Design the dry shaft of a propeller motor for an underwater vehicle; it turns at up to 4,100 rpm, carries the motor's rotor ring and drives a magnet carrier at its aft end. Counting from the front bearing's forward face, the two 698 bearings (8 × 19 × 6 mm) occupy 0 to 6 and 46.5 to 52.5, the rotor ring (26 mm bore, bonded) 7.5 to 43.5, and the carrier (8 mm bore, held by a 2 mm cross pin at 56) 54 to 75, inside a cup whose floor is at 76.2. Torque is 1.05 N m at most from the motor, and the magnetic coupling can pass no more than 2 N m; 100 shafts a year.

Two diameters conflict here: 8 mm in the bearings and 26 mm in the rotor. I turn both from one bar of 42CrMo4, so the rotor's seat needs no sleeve of its own.

The rotor sits on two lands, each 8 mm long. Between them the shaft is cut down to 14 mm, which saves about 59 g. The lands' 1,300 mm² of bond see only 0.12 MPa at 2 N m. A 28 mm shoulder sets the ring's position.

Shoulders of 11 mm locate the bearings' inner rings. Both journals are ground in one holding, 0.005 mm over 8 mm for a light press fit. Behind the rear bearing the shaft drops to 7.97 mm, so the carrier slides on by hand. At 2 N m the plain 8 mm section bears 20 MPa in shear, which leaves ample room for the 2 mm pin hole.

CAD program (FreeCAD, mm):

```python
"""Motor shaft. z runs aft, from 11 mm behind the front bearing's forward face: add 11 to a z here for the brief's figure."""

import math
import FreeCAD as App
import Part
from FreeCAD import Vector

CLOSE = 0.03
EDGE, LEAD_IN = 0.3, 0.5
SPIGOT_L = 19.5
COLLAR_L = 5
SHELL_AT = SPIGOT_L + COLLAR_L
SHELL_L = 133.5
REBATE_L = 10
HOUSING_AT = SHELL_AT + SHELL_L - REBATE_L
HOUSING_L = 75
MOTOR_AT = HOUSING_AT + HOUSING_L
STACK_L = 32
STACK_END = 30.5
ROTOR_BORE = 26
ROTOR_L = 36
GLUE = 0.05
BEARING_BORE = 8
BEARING_W = 6
SHOULDER_D = 11
FRONT_BEARING = -11
REAR_BEARING = 35.5
MOTOR_SHAFT_L, ROTOR_SHOULDER_D, ROTOR_SHOULDER_L, ROTOR_LAND, ROTOR_WAIST = 61.5, 28, 1.5, 8, 14
MAGNET_AT = 270
HUB_COLLAR_L = 4
PIN_D = 2


def broken(points):
    """A turned outline with its chamfers drawn."""
    out = []
    for k, (d, z, *size) in enumerate(points):
        if not size:
            out.append((d, z))
            continue
        for other in (points[k - 1], points[(k + 1) % len(points)]):
            share = size[0] / math.hypot((other[0] - d) / 2, other[1] - z)
            out.append((d + (other[0] - d) * share, z + (other[1] - z) * share))
    return out


def section(points):
    """The half section of a turned piece."""
    corners = [Vector(d / 2, 0, z) for d, z in broken(points)]
    return Part.Face(Part.makePolygon(corners + corners[:1]))


def band(inner, outer, z, length):
    """The half section of a groove or a sleeve."""
    return section([(inner, z), (outer, z), (outer, z + length), (inner, z + length)])


ROTOR_END = STACK_END + (ROTOR_L - STACK_L) / 2
JOURNAL_D = BEARING_BORE + 0.005
MOTOR_SHAFT_OUT = [(0, FRONT_BEARING), (JOURNAL_D, FRONT_BEARING, EDGE), (JOURNAL_D, FRONT_BEARING + BEARING_W), (SHOULDER_D, FRONT_BEARING + BEARING_W), (SHOULDER_D, ROTOR_END - ROTOR_L),
                   (ROTOR_BORE - GLUE, ROTOR_END - ROTOR_L, LEAD_IN), (ROTOR_BORE - GLUE, ROTOR_END), (ROTOR_SHOULDER_D, ROTOR_END), (ROTOR_SHOULDER_D, ROTOR_END + ROTOR_SHOULDER_L),
                   (SHOULDER_D, ROTOR_END + ROTOR_SHOULDER_L), (SHOULDER_D, REAR_BEARING), (JOURNAL_D, REAR_BEARING), (JOURNAL_D, REAR_BEARING + BEARING_W + 0.5),
                   (BEARING_BORE - CLOSE, REAR_BEARING + BEARING_W + 1), (BEARING_BORE - CLOSE, MOTOR_SHAFT_L, LEAD_IN), (0, MOTOR_SHAFT_L)]
ROTOR_RELIEF = (ROTOR_END - ROTOR_L + ROTOR_LAND, ROTOR_L - 2 * ROTOR_LAND)  # z, length
DRY_PIN_AT = MAGNET_AT - HUB_COLLAR_L / 2
DRY_PIN_HOLE = Part.makeCylinder(PIN_D / 2, BEARING_BORE + 1, Vector(-BEARING_BORE / 2 - 0.5, 0, DRY_PIN_AT - MOTOR_AT), Vector(1, 0, 0))

shaft = section(MOTOR_SHAFT_OUT).revolve(Vector(0, 0, 0), Vector(0, 0, 1), 360)
relief = band(ROTOR_WAIST, ROTOR_BORE, *ROTOR_RELIEF).revolve(Vector(0, 0, 0), Vector(0, 0, 1), 360)
shaft = shaft.cut(relief)
shaft = shaft.cut(DRY_PIN_HOLE)

result = shaft
Part.show(result)
```
